A battery lies flat on a sheet tray in a robot's hull. Separate stops hold it at front and rear. This part must keep it down and stop it moving sideways when the robot drops off a kerb.

Datum: centre of the battery on the tray's surface, in mm.
- Battery: 180 wide (x), 125 long (y), 72 high, 2.3 kg. Its plug stands on top from y 40 on.
- Tray: M4 threads at x ±102, y ±11.
- Other units stand on the tray from x ±115 outward.
- A foam pad, 3 thick, will be glued under the part and should be squeezed by about a third.
- Shock: 5 g upward, about 115 N.
- The battery comes out upward for replacement, through a hatch.

Dry space, 60 a year.

The shock is small, about 30 N a screw, so a light sheet strap does it. I use 1.52 mm 5052-H32, laser-cut and bent four times into a hat shape, with 2 mm inside radii.

Inside it is 182 mm wide, 1 mm more than the battery on each side, so that it drops over easily and still holds the battery sideways. It is 74 mm high. That leaves 2 mm above the battery for the 3 mm foam, which is squeezed by a third and takes up differences between batteries.

The strap is 40 mm wide, which leaves 20 mm to the plug and spreads the pressure on the case. Each foot is 18 mm long and ends at x 109, clear of the neighbouring units. It has two 4.5 mm holes. All four screws are reached from above, and the battery then lifts straight out.

CAD program (CadQuery, mm):

```python
"""Battery strap."""

import cadquery as cq

T16 = 1.52
CLEAR = {2.5: 2.9, 3: 3.4, 4: 4.5, 5: 5.5, 6: 6.6, 8: 9.0}


def corners(a, b, centre=(0, 0)):
    return [(centre[0] + i * a, centre[1] + j * b) for i in (-1, 1) for j in (-1, 1)]


def mirrored(points):
    """A right half of an outline, closed by its mirror image."""
    return [*points, *[(-p[0], *p[1:]) for p in reversed(points) if p[0]]]


BATTERY = (180, 125, 72)
STRAP_W = 40
STRAP_FOOT = 18
STRAP_INSIDE, STRAP_R = (BATTERY[0] / 2 + 1, BATTERY[2] + 2), 2
STRAP_SCREWS = corners(BATTERY[0] / 2 + 12, 11)


def make_battery_strap():
    (x, h), t, r = STRAP_INSIDE, T16, STRAP_R
    strap = (
        cq.Workplane("XZ")
        .polyline(mirrored([(x, h), (x, 0), (x + STRAP_FOOT, 0), (x + STRAP_FOOT, t), (x + t, t), (x + t, h + t)]))
        .close()
        .extrude(STRAP_W / 2, both=True)
    )
    # insides of the bends, then their outsides
    strap = (
        strap.edges("|Y")
        .filter(lambda e: abs(e.Center().x) < x + STRAP_FOOT - 1 and t / 2 < e.Center().z < h + t / 2)
        .fillet(r)
    )
    strap = (
        strap.edges("|Y")
        .filter(lambda e: abs(e.Center().x) < x + STRAP_FOOT - 1 and not 0.01 < e.Center().z < h + t - 0.01)
        .fillet(r + t)
    )
    screws = cq.Workplane("XY").pushPoints(STRAP_SCREWS).circle(CLEAR[4] / 2).extrude(t)
    return strap.cut(screws)


result = make_battery_strap()
```
